Inside a painted steel case, a 13.56 MHz coil needs a conducting wall on its left. The wall returns stray current to the floor, to the front and rear walls and to a lid.

Depth is measured from the front wall's inner face, height from the floor. The rear wall is at 251 and the lid's underside at 265.5. The wall lies against the case's left flanges. M4 studs point inward from them: on the floor's flange at height 9, depths 85.5 and 165.5; on the end walls' flanges at heights 34.5 and 234.5, depths 7.5 and 243.5. The end walls slide on along the depth after this part is in place.

Cover nuts, 7.9 across, stick out at height 149.5, depths 7.5 and 243.5, and at height 9, depths 51.5 and 199.5. Four M4 lid screws come down 11 from the wall's outer face, at depths 26.5, 92.5, 158.5 and 224.5. No load; 300 a year.

The order of assembly shapes this piece. Its two floor studs go through plain 5 mm holes, but the end walls arrive later and bring their studs with them. Those four places are therefore slots 4.5 wide and 10 deep, open at the ends, and the studs slide in.

It carries current and no load, so 1 mm 5052 is enough. It is laser-cut, folded once and left bare, because paint or anodising would break the bond at the studs and the lid.

The sheet is 246 long and 263 high, which leaves 2.5 at each end and at the floor. An 18 mm flange at the top turns inward under the lid and holds four pressed-in nuts on the 66 mm pitch. Notches 10 wide clear the cover's nuts by about 1 mm a side.

CAD program (build123d, mm):

```python
"""Screen wall, drawn lying flat: x runs up from the lid's underside, y to the front from the middle of the depth, z inward from the wall's outer face.

In the lists of screws and studs, y is the brief's depth + 3.5 and h is its height - 134.5.
"""

import math
from build123d import *

LEFT = (-1, 0, 0)
RIGHT = (1, 0, 0)
FRONT = (0, -1, 0)
BACK = (0, 1, 0)
DEPTH = 300
VISOR_TOP = 26
PLATE = 2
BEND_R = 1.5
FLANGE = 18
REAR_RECESS = 18  # the cover's overhang behind the rear wall
REAR_Y = DEPTH - VISOR_TOP - REAR_RECESS  # the rear panel's outside
MID_Y = (PLATE + REAR_Y) / 2
CHASSIS_D = REAR_Y - PLATE
CLEAR = {2.5: 2.9, 3: 3.4, 4: 4.5}  # ISO 273 clearance holes
CLINCH_HOLE = 5.4
STUD_HOLE = 5
COVER_WALL_SCREWS = [(MID_Y + side * 118, 15) for side in (-1, 1)]
COVER_BASE_SCREWS = [(MID_Y + side * 74, -125.5) for side in (-1, 1)]
SHIELD_TOP = 131
STRIP_CORNER = 2
SCREEN_T = 1
SCREEN_L, SCREEN_H = CHASSIS_D - 8, 263
SCREEN_WALL_STUDS = [(y, h) for y, _ in COVER_WALL_SCREWS for h in (-100, 100)]
SCREEN_BASE_STUDS = [(MID_Y + side * 40, COVER_BASE_SCREWS[0][1]) for side in (-1, 1)]
SCREEN_NOTCH = 10  # round the cover's nuts
LID_SCREW_IN = 11
LID_PITCH = 66
LID_YS = [MID_Y + (k - 1.5) * LID_PITCH for k in range(4)]


def facing(way, at=(0, 0, 0), spin=0):
    """A place whose z points that way; its y is up if the way is level."""
    across = {BACK: LEFT, RIGHT: BACK, LEFT: FRONT}.get(way, RIGHT)
    return Plane(at, across, way).location * Rot(0, 0, spin)


def pierce(places, d):
    """Holes through the sheet that lies at each place."""
    with Locations(*places):
        Cylinder(d / 2, 2 * PLATE, mode=Mode.SUBTRACT)


def folded_strip(foot, rise, width, thickness):
    """A strip with one square bend and clipped corners; the bend's outside lies on the origin."""
    with BuildPart() as strip:
        with BuildSketch(Plane.XZ) as section:
            Rectangle(foot, thickness, align=(Align.MAX, Align.MIN))
            Rectangle(thickness, rise, align=(Align.MAX, Align.MIN))
            fillet(section.vertices().sort_by_distance((-thickness, thickness))[0], BEND_R)
            fillet(section.vertices().sort_by_distance((0, 0))[0], BEND_R + thickness)
        extrude(amount=width / 2, both=True)
        chamfer(strip.edges().filter_by(Axis.Z).group_by(Axis.X)[0] + strip.edges().filter_by(Axis.X).group_by(Axis.Z)[-1], STRIP_CORNER)
    return strip.part


with BuildPart() as wall:
    add(folded_strip(SCREEN_H, FLANGE, SCREEN_L, SCREEN_T))
    with BuildSketch():
        for places, width in ((SCREEN_WALL_STUDS, CLEAR[4]), (COVER_WALL_SCREWS, SCREEN_NOTCH)):
            with Locations(*[(h - SHIELD_TOP, math.copysign(SCREEN_L / 2, MID_Y - y)) for y, h in places]):
                Rectangle(width, 2 * SCREEN_NOTCH)
        with Locations(*[(-SCREEN_H, MID_Y - y) for y, _ in COVER_BASE_SCREWS]):
            Rectangle(2 * (SCREEN_H - SHIELD_TOP + COVER_BASE_SCREWS[0][1]) + SCREEN_NOTCH, SCREEN_NOTCH)
    extrude(amount=SCREEN_T, mode=Mode.SUBTRACT)
    pierce([(h - SHIELD_TOP, MID_Y - y) for y, h in SCREEN_BASE_STUDS], STUD_HOLE)
    pierce([facing(RIGHT, (0, MID_Y - y, LID_SCREW_IN)) for y in LID_YS], CLINCH_HOLE)

result = wall.part
```
